Two free wheels of a pool-floor robot share a carrier that castors about a vertical pivot. Origin on the pivot axis, heights from the pool floor. The pivot post hangs from a ceiling at z 55: 9.0 mm across there, 6.9 at its end, z 25, where an 11 mm washer is screwed on. The wheels centre on x ±62, y 30, z 25. Their hubs are 29 mm long, on headed 5 mm pins 42 long with tips knurled to 5.2.

It steers 12° each way, in three notches chosen by hand, and swings freely within each. For that the tray has a rib at y 82, 2 mm thick there, with two ridges pointing down at x ±6.8 (tips at z 41.6, roots at 45.2) and end stops at x ±22.8 from z 37 up. Set down full of water, the robot puts 30 N on each wheel. Chlorinated water; 60,000 a year.

Both wheels together put 60 N × 30 mm = 1.8 N m on the post, so the hub runs almost its whole length, 29.7 mm, with 0.2 mm of radial play. One ABS moulding does the rest, with a slide at each end for the pin bores.

The beam is a trough cored from above, with walls of about 2.3 mm and drain holes. It ends at x ±47.2, 0.3 mm short of the wheel hubs. Each bore is 4.94 mm wide to grip the knurl and 12.4 mm deep; the pin is pressed to its floor, which leaves the wheel 42 − 29 − 12.4 = 0.6 mm of end play.

A finger 3 mm thick runs from the beam to the rib. Its tooth overlaps the ridges by 2 mm, so over 44 mm it strains 1.5 × 3 × 2 / 44² = 0.5 % at each click, easy for ABS. At 12° the finger's 10 mm width meets the end stops.

The model, in build123d:

```python
"""Steering axle. About its pivot."""

import math
from build123d import *

THIN = 2.5  # walls
DRAFT = 1
LOW_DRAFT = 0.7  # beam and upright ribs
SEAM = 0.3  # between mouldings that nest
BAY_Z = 55
WHEEL_D = 50
HUB_L = 29
AXLE_D = 5
AXLE_L = 42
AXLE_Z = WHEEL_D / 2
STEER_X = 62
STEER_TRAIL = 30
BEAM_HALF, BEAM_W, BEAM_Z = STEER_X - HUB_L / 2 - SEAM, 16, AXLE_Z - 5.5
BEAM_BORE = AXLE_L - HUB_L - 2 * SEAM  # the pin is pressed to the bore's floor, which sets its wheel's end play
STEER_PIVOT, PIVOT_DRAFT, STEER_POST_Z, FINGER_Z, FINGER_T, FINGER_W, FINGER_ROOT = 9, 2, 25, 37, 3, 10, 16
DETENT_R = 82
DETENT_H = 3.6


def lean(height, draft=DRAFT):
    return abs(height) * math.tan(math.radians(draft))


def both(half):
    """The whole of an outline, or of a set of places, that is symmetric about x = 0."""
    return [*half, *[(-p[0], *p[1:]) for p in reversed(half) if p[0]]]


def oblong(w, h, r=0, x=0, y=0):
    return [(x + i * w / 2, y + j * h / 2, r) for i, j in ((1, 1), (-1, 1), (-1, -1), (1, -1))]


def level(z):
    return Plane.XY.offset(z)


def outline(corners, at=Plane.XY, inset=0):
    """A sketch through the corners, each rounded by its radius; inset moves every side inward."""
    points = [Vector(u, v) for u, v, _ in corners]
    hand = math.copysign(1, sum(a.cross(b).Z for a, b in zip(points, points[1:] + points[:1])))
    bends = []
    for k, (point, (_, _, radius)) in enumerate(zip(points, corners)):
        come, go = (point - points[k - 1]).normalized(), (points[(k + 1) % len(points)] - point).normalized()
        turn = math.atan2(come.cross(go).Z, come.dot(go))
        point += Vector(-(come + go).Y, (come + go).X) * (hand * inset / (1 + come.dot(go)))
        if radius:
            radius = max(radius - inset * hand * math.copysign(1, turn), 0.3)
            leg, bulge = radius * math.tan(abs(turn) / 2), radius * (1 / math.cos(turn / 2) - 1)
            bends.append([point - come * leg, point + (go - come).normalized() * bulge, point + go * leg])
        else:
            bends.append([point])
    edges = []
    for bend, following in zip(bends, bends[1:] + bends[:1]):
        edges += [Edge.make_three_point_arc(*bend)] if len(bend) > 1 else []
        edges.append(Edge.make_line(bend[-1], following[0]))
    return at * Face(Wire(edges))


def drafted(corners, start, end, draft=DRAFT, inset=0, at=Plane.XY):
    """The two sections of a prism that narrows by its draft from start to end."""
    return [outline(corners, at.offset(start), inset), outline(corners, at.offset(end), inset + lean(end - start, draft))]


def slab(corners, at, half, mode=Mode.ADD, inset=0):
    """A profile extruded to both sides of its plane."""
    return extrude(outline(corners, at.offset(-half), inset), 2 * half, dir=at.z_dir, mode=mode)


def posts(d, start, end, places=((0, 0),), draft=DRAFT, mode=Mode.ADD, at=Plane.XY):
    """Round bosses or cores, d across at start, that narrow by their draft toward end."""
    low, high = (d / 2, d / 2 - lean(end - start, draft))[::1 if end > start else -1]
    with Locations(*[at.location * Pos(u, v, (start + end) / 2) for u, v in places]):
        Cone(low, high, abs(end - start), mode=mode) if draft else Cylinder(low, abs(end - start), mode=mode)


def bores(d, start, end, places=((0, 0),), draft=0, at=Plane.XY):
    posts(d, start, end, places, draft, Mode.SUBTRACT, at)


def lead_in(d, start, inward, places=((0, 0),), at=Plane.XY):
    """A chamfer on the mouth of a bore."""
    bores(d + 0.8, start, start + inward * 0.5, places, 45, at)


def turned(corners, mode=Mode.ADD, inset=0):
    """A section (r, z) revolved about z."""
    return revolve(outline(corners, Plane.XZ, inset), Axis.Z, mode=mode)


def sharp(*points):
    return [(*p, 0) if len(p) == 2 else p for p in points]


ALONG_Y = Plane((0, 0, 0), x_dir=(1, 0, 0), z_dir=(0, -1, 0))
FINGER_TOP = FINGER_Z + FINGER_T

end, floor, top, low = BEAM_HALF, BEAM_Z, BAY_Z - 1.2, STEER_POST_Z + SEAM
beam, front = oblong(2 * end, BEAM_W, 2, 0, STEER_TRAIL), STEER_TRAIL - BEAM_W / 2 + 1.5
with BuildPart() as axle:
    loft([outline(beam, level(z), lean(z - FINGER_Z, LOW_DRAFT)) for z in (floor, FINGER_Z, top)], ruled=True)
    loft(drafted(beam, top, floor + THIN, LOW_DRAFT, THIN - 0.2), ruled=True, mode=Mode.SUBTRACT)
    for side in (1, -1):
        loft(drafted(oblong(BEAM_BORE + 1, 14, 0, side * (end - BEAM_BORE / 2 - 1.5), STEER_TRAIL), floor + 1, AXLE_Z + 4.7), ruled=True)
    loft(drafted(oblong(2.4, BEAM_W - 3, 0, 0, STEER_TRAIL), floor + 1, top - 2, LOW_DRAFT), ruled=True)
    # hub, and the arm that joins it to the beam
    turned(sharp((0, low), (6.2, low), (7, FINGER_Z), (6.8, BAY_Z - 1), (6, BAY_Z), (0, BAY_Z)))
    loft(drafted(both([(6, 2, 0), (24, front, 0)]), FINGER_Z, FINGER_Z + THIN), ruled=True)
    loft([outline(oblong(THIN, front - 5, 0, 0, (front + 5) / 2), level(z), lean(z - FINGER_Z, LOW_DRAFT)) for z in (low + 1, FINGER_Z, top - 2)], ruled=True)
    finger = both([(FINGER_ROOT / 2, STEER_TRAIL + BEAM_W / 2 - 1.5, 0), (FINGER_W / 2, DETENT_R - 5, 0), (FINGER_W / 2, DETENT_R + 7, 2)])
    loft(drafted(finger, FINGER_Z, FINGER_TOP), ruled=True)
    slab(both([(3.1, FINGER_TOP - 0.1, 0), (0.6, FINGER_TOP + DETENT_H, 0)]), ALONG_Y.offset(-DETENT_R - 1), 3)
    bores(STEER_PIVOT + 0.4, BAY_Z, low, draft=PIVOT_DRAFT)
    lead_in(STEER_PIVOT + 0.4, BAY_Z, -1)
    bores(3, floor, floor + THIN, both([(end / 3, STEER_TRAIL)]))  # drain the beam
    for side in (1, -1):
        bores(AXLE_D - 0.06, side * end, side * (end - BEAM_BORE), [(STEER_TRAIL, AXLE_Z)], at=Plane.YZ)
        lead_in(AXLE_D + 0.2, side * end, -side, [(STEER_TRAIL, AXLE_Z)], Plane.YZ)

result = axle.part
```
